The dust bin of a robot cleaner sits on a water tank and in front of a fan. In mm from the floor under the robot's centre (x right, y forward, z up): the bay is 81.1 to each side. Dirt enters from a duct of 62 × 12 at z 62.5, whose foam gasket meets the bin at y 0. The tank lies below, to z 46 and y −56.7, and must be closed watertight by the bin; it is filled through a 13 hole at (62, −16), whose plug is tethered by a silicone peg, 3.3 across for a 3 mm hole, at (62, −42).

A filter, 100 × 50 × 10, stands at y −88 behind 5 of foam. The fan's eye, 24 across, is at z 47.9 behind y −99. The lid, 2 thick, lies at z 74.7 on 3 mm foam, and a 2.9 screw comes up at (±66.2, −87) from z 20.5. The bin must hold 0.35 L. Moulds may have two side slides. 50,000 a year.

The volume decides the shape. Over the tank there are only 27 mm of height, or 0.22 L beside the filling tower, so behind the tank the bin steps down to z 20.5. That brings it to about 0.4 L.

I mould it in polycarbonate with 2.6 mm side walls; it is tough enough for a lid that is snapped on and off for years. One slide forms the inlet in front, the other the fan's opening of 26 mm behind. The same slides make four windows at each end for the lid's catches.

The inlet's sill is 8.5 mm above the floor inside, so grit can lie there without blocking it. A tower with walls of 1.6 to 2 mm leads the filling hole through the bin and carries the tether's peg. A tongue of 1.2 mm reaches 1.5 mm into the tank, to place the two for welding.

Guides hold the filter upright. They end at z 72.5, level with its top and the rim's ledge, so one flat seal serves all three.

CAD program (CadQuery, mm):

```python
"""Dust bin."""

import math
import cadquery as cq

SIDES = (1, -1)
THIN = 2.0
DRAFT, TALL_DRAFT = 1.0, 0.55
SHUT_OFF = 3  # the lean of an opening's edge, along which the halves of its mould shut on each other
LARGE_PILOT = 2.3
LARGE_BOSS = 6.0
INLET = (62, 12)
INLET_Z = 62.5
BAY_UPPER_X = 81
STEP_Z = 20.5
TANK_Y = -56
TANK_TOP = 46
BIN_Y = -99
UNIT_TOP = 78.5
LID_Z = 74.7
BIN_WALL = 2.6
BIN_FLOOR = STEP_Z + THIN
SEAL_Z = LID_Z - 2.2
LID_TAB_W = 20
LID_CATCH_X = ((22, 56), (20, 58))
FILL_AT = (62, -16)
FILL_D = 13
TETHER_L = 26
TETHER_PEG = 3
FILTER = (100, 10, 50)
FILTER_Y = -88
PREFILTER_T = 5
FILTER_SLOT_Y = FILTER_Y + FILTER[1] / 2 + 0.7 * PREFILTER_T  # the squeezed prefilter presses the filter on its seat
UNIT_WELLS = [(66.2, -87), (71.5, -133.5)]
FAN_Z = 47.9
FAN_EYE_D = 24


def polar(r, angle, about=(0, 0)):
    return about[0] + r * math.cos(math.radians(angle)), about[1] + r * math.sin(math.radians(angle))


def both(*points):
    return [(side * x, y) for x, y in points for side in SIDES]


def lean(height, draft=TALL_DRAFT):
    """How far a drafted wall moves sideways over a height."""
    return abs(height) * math.tan(math.radians(draft))


TETHER_AT = (FILL_AT[0], FILL_AT[1] - TETHER_L)


def rect(x0, x1, y0, y1, z):
    return cq.Workplane("XY", origin=((x0 + x1) / 2, (y0 + y1) / 2, z)).rect(x1 - x0, y1 - y0)


def cone(d, z0, z1, at, draft):
    """A round solid, d across at z0, that narrows toward z1; a negative draft widens it."""
    return cq.Solid.makeCone(d / 2, d / 2 - lean(z1 - z0, draft), abs(z1 - z0),
                             cq.Vector(at[0], at[1], z0), cq.Vector(0, 0, z1 - z0))


def roots(body, *levels, height=1):
    """The inside corners where walls of that height or more stand on, or hang from, the flat faces at these levels."""
    walls = [(face.BoundingBox(), face.Edges()) for face in body.faces().vals()]
    corners = []
    for floor in body.faces("|Z").vals():
        z, up = floor.Center().z, floor.normalAt().z > 0
        if any(abs(z - level) < 1e-3 for level in levels):
            rising = [edge for box, edges in walls if (box.zmax - z if up else z - box.zmin) >= height for edge in edges]
            corners += [edge for edge in floor.Edges() if any(edge.isSame(other) for other in rising)]
    return body.newObject(corners)


def bin_block(gap, z0, z1):
    """The bin, with its rim's outline at z0, narrowing toward z1."""
    x = BAY_UPPER_X - 0.1 - gap
    y0, y1 = BIN_Y + gap, 0.2 - gap
    outline = cq.Sketch().rect(2 * x, y1 - y0).vertices().fillet(3.2 - gap)
    return cq.Workplane("XY", origin=(0, (y0 + y1) / 2, z0)).placeSketch(outline).extrude(z1 - z0, taper=TALL_DRAFT)


def tank_space(y, top):
    """All that lies in front of y and below top, with a drafted rear."""
    return (
        cq.Workplane("YZ")
        .polyline([(y, top), (20, top), (20, 0), (y - lean(top), 0)])
        .close()
        .extrude(100, both=True)
    )


def lid_windows(rear, y0, y1):
    """In the bin's rim: for the lid's four hooks behind, or for its four beads in front."""
    z0, z1 = LID_Z - 0.6, LID_Z + THIN - (0 if rear else 0.28)
    return (
        cq.Workplane("XZ", origin=(0, y1, 0))
        .pushPoints(both(*((x, (z0 + z1) / 2) for x in LID_CATCH_X[rear])))
        .rect(8.8, z1 - z0)
        .extrude(y1 - y0)
    )


def filler_outline(z, gap=0):
    """The tower that leads through the bin and its lid to the tank; it carries the fill plug and the peg of its tether."""
    p, q = 4.5 + gap, FILL_D / 2 + THIN + gap
    way = math.degrees(math.asin((p - q) / TETHER_L))
    return (
        cq.Workplane("XY", origin=(0, 0, z))
        .moveTo(*polar(p, 180 - way, TETHER_AT))
        .threePointArc(polar(p, 270, TETHER_AT), polar(p, way, TETHER_AT))
        .lineTo(*polar(q, way, FILL_AT))
        .threePointArc(polar(q, 90, FILL_AT), polar(q, 180 - way, FILL_AT))
        .close()
    )


w, t, _ = FILTER
front, rear, floor = FILTER_SLOT_Y, FILTER_Y - t / 2, BIN_FLOOR

dust_bin = bin_block(0, UNIT_TOP, STEP_Z).cut(tank_space(TANK_Y - 0.9, TANK_TOP))
room = bin_block(BIN_WALL, UNIT_TOP + 1, floor).cut(tank_space(TANK_Y - 0.9 - BIN_WALL, TANK_TOP + THIN))
dust_bin = dust_bin.cut(room).cut(bin_block(1.2, UNIT_TOP, SEAL_Z))
dust_bin = roots(dust_bin, SEAL_Z).fillet(0.6)

tower = filler_outline(LID_Z + THIN).extrude(TANK_TOP + 1 - LID_Z - THIN, taper=-TALL_DRAFT)
dust_bin = dust_bin.union(tower)
for at in both(UNIT_WELLS[0]):
    dust_bin = dust_bin.union(cone(LARGE_BOSS, STEP_Z + 10, floor - 1, at, -DRAFT))
dust_bin = roots(dust_bin, floor, TANK_TOP + THIN).fillet(THIN / 2)

notch_x = (LID_TAB_W + 0.9) / 2
notch_top_x = notch_x + lean(UNIT_TOP - LID_Z + 1, SHUT_OFF)
lid_tab_notch = (
    cq.Workplane("XZ", origin=(0, 0.5, 0))
    .polyline([(-notch_x, LID_Z - 1), (notch_x, LID_Z - 1), (notch_top_x, UNIT_TOP), (-notch_top_x, UNIT_TOP)])
    .close()
    .extrude(3)
)
dust_bin = dust_bin.cut(lid_tab_notch)

# a tongue locates it in the tank, to which it is welded
tank_x, tank_y0, tank_y1 = BAY_UPPER_X - 2.6, TANK_Y + 1.7, -2.3
tongue = (
    rect(-tank_x, tank_x, tank_y0, tank_y1, TANK_TOP - 1.5)
    .extrude(2)
    .edges("|Z")
    .fillet(1)
    .cut(rect(1.2 - tank_x, tank_x - 1.2, tank_y0 + 1.2, tank_y1 - 1.2, TANK_TOP - 1.5).extrude(2))
)
dust_bin = dust_bin.union(tongue)
dust_bin = roots(dust_bin, TANK_TOP).filter(lambda edge: edge.Center().y > TANK_Y).fillet(0.3)

guide_h = SEAL_Z - floor + 1
spread = lean(guide_h)
slot = rect(w / 2 - 10, w / 2 + 0.1 + spread, rear - spread, front + spread, SEAL_Z).extrude(-guide_h, taper=TALL_DRAFT)
guide = (
    rect(w / 2 - 2.5, w / 2 + 2.6, BIN_Y + 1.5, front + 2.4, floor - 1)
    .extrude(guide_h, taper=TALL_DRAFT)
    .cut(slot)
)
dust_bin = dust_bin.union(guide).union(guide.mirror("YZ"))

tower_core = (
    filler_outline(TANK_TOP - 1, -1.6)
    .extrude(LID_Z - TANK_TOP + 1, taper=TALL_DRAFT)
    .cut(cone(FILL_D + 3.8, TANK_TOP - 1, LID_Z, FILL_AT, -TALL_DRAFT))
)
peg_hole = cq.Workplane("XY", origin=(*TETHER_AT, LID_Z - 1)).circle(TETHER_PEG / 2).extrude(THIN + 1)
pilots = cq.Workplane("XY", origin=(0, 0, STEP_Z)).pushPoints(both(UNIT_WELLS[0])).circle(LARGE_PILOT / 2).extrude(8.5)
dust_bin = (
    dust_bin.cut(tower_core)
    .cut(peg_hole)
    .cut(cone(FILL_D, LID_Z + THIN, TANK_TOP - 1, FILL_AT, -TALL_DRAFT))
    .cut(pilots)
)

duct_inlet = cq.Workplane("XY", origin=(0, -1.5, INLET_Z)).box(INLET[0], 5, INLET[1]).edges("|Y").fillet(4)
fan_eye = cq.Workplane("XZ", origin=(0, BIN_Y + 3.5, FAN_Z)).circle((FAN_EYE_D + 2) / 2).extrude(4.5)
dust_bin = (
    dust_bin.cut(duct_inlet)
    .cut(lid_windows(False, -4, 1))
    .cut(fan_eye)
    .cut(lid_windows(True, BIN_Y - 1, BIN_Y + 3.5))
)

result = dust_bin
```
